We need 120,000 lids a year for the gearbox of a robot vacuum's side brush. The lid also carries the motor. Take the case's rim as height zero and the brush's axis as x = 0. The case is the hull of two 19.7 mm radius circles at x = 0 and 39, with 2 mm walls and 2.9 mm screws at x = 19.5, y = ±23.2. The output gear at x = 0 needs an upper bearing: its bore is 4.1 mm at 4.2 below the rim and tapers to 3.97 at 10.5 below. The idler at x = 19.5 reaches 16.8 mm from its axis, from 0.5 to 3.7 below; its 2 mm pin ends 2.4 above. The motor at x = 39 is 32 mm across, with a 6.5 mm boss and two M2 holes 16 apart; its pinion spans 2.4 to 6.4 mm from its face and must cover the idler. Tooth load on the output gear peaks at 8 N.

The pinion covers the idler's face only if the motor stands 1.9 to 2.7 mm above the rim, so the lid is a 2 mm plate. Glass-filled PBT keeps so thin a plate stiff and the gear centres true. It is moulded, with the screw ears, motor holes and bearings in one piece.

A 3.9 mm stub, 10.3 mm long, reaches down into the output gear as its upper bearing. It tapers with the gear's bore, so the gap stays near 0.15 mm a side. Even with all 8 N at its tip, the root sees 8 × 10.3 / 5.8 = 14 MPa.

A 5 mm boss over the idler holds the pin's end in a blind hole. It stands 0.4 mm below the plate, which leaves 0.1 mm above the idler. A lip 1.5 mm deep centres the lid in the case. It is left out between x = 5 and 39, where the idler's teeth would run into it.

The part in CadQuery (millimetres):

```python
"""Brush lid. Carries the motor; its long pin is the output gear's upper bearing.
Heights count from the floor under the robot, so the case's rim lies at z = 25.5."""

import cadquery as cq

DRAFT = 0.6
CLEAR = 3.2
PINION_TEETH = 12
FINE_MODULE = 0.5
BRUSH_TEETH = 66
BRUSH_STAGE = FINE_MODULE * (PINION_TEETH + BRUSH_TEETH) / 2
BRUSH_CASE_RADIUS = 19.7
BRUSH_CASE_TOP = 25.5
BRUSH_LID_TOP = 27.5
BRUSH_EARS = [(BRUSH_STAGE, 23.2), (BRUSH_STAGE, -23.2)]
MOTOR_HOLES = 16


def level(z):
    return cq.Workplane("XY", origin=(0, 0, z))


def brush_case_outline(z, inset=0):
    d = 2 * (BRUSH_CASE_RADIUS - inset)
    return level(z).moveTo(BRUSH_STAGE, 0).slot2D(2 * BRUSH_STAGE + d, d)


idler, motor = (BRUSH_STAGE, 0), 2 * BRUSH_STAGE
thickness = BRUSH_LID_TOP - BRUSH_CASE_TOP

brush_ears = (
    level(BRUSH_CASE_TOP)
    .moveTo(BRUSH_STAGE, 0)
    .slot2D(2 * BRUSH_EARS[0][1] + 2 * 3.4, 2 * 3.4, 90)
    .extrude(thickness)
    .cut(level(BRUSH_CASE_TOP).pushPoints(BRUSH_EARS).circle(CLEAR / 2).extrude(thickness))
)

lip = (
    brush_case_outline(BRUSH_CASE_TOP, 2.15)
    .extrude(-1.5)
    .cut(brush_case_outline(BRUSH_CASE_TOP, 3.35).extrude(-1.5))
    .cut(level(BRUSH_CASE_TOP).moveTo((5 + motor) / 2, 0).rect(motor - 5, 60).extrude(-1.5))
)

pin = level(BRUSH_CASE_TOP).circle(3.9 / 2).extrude(15.2 - BRUSH_CASE_TOP, taper=DRAFT)

idler_boss = level(BRUSH_CASE_TOP - 0.4).moveTo(*idler).circle(5 / 2).extrude(thickness + 1.9)
idler_bore = level(BRUSH_CASE_TOP - 1).moveTo(*idler).circle(2.05 / 2).extrude(thickness + 1.5)

motor_boss_hole = level(BRUSH_CASE_TOP).moveTo(motor, 0).circle(6.7 / 2).extrude(thickness)
motor_screws = (
    level(BRUSH_CASE_TOP)
    .pushPoints([(motor, MOTOR_HOLES / 2), (motor, -MOTOR_HOLES / 2)])
    .circle(2.3 / 2)
    .extrude(thickness)
)

result = (
    brush_case_outline(BRUSH_CASE_TOP)
    .extrude(thickness)
    .union(brush_ears)
    .union(lip)
    .union(pin)
    .union(idler_boss)
    .cut(idler_bore)
    .cut(motor_boss_hole)
    .cut(motor_screws)
)
```
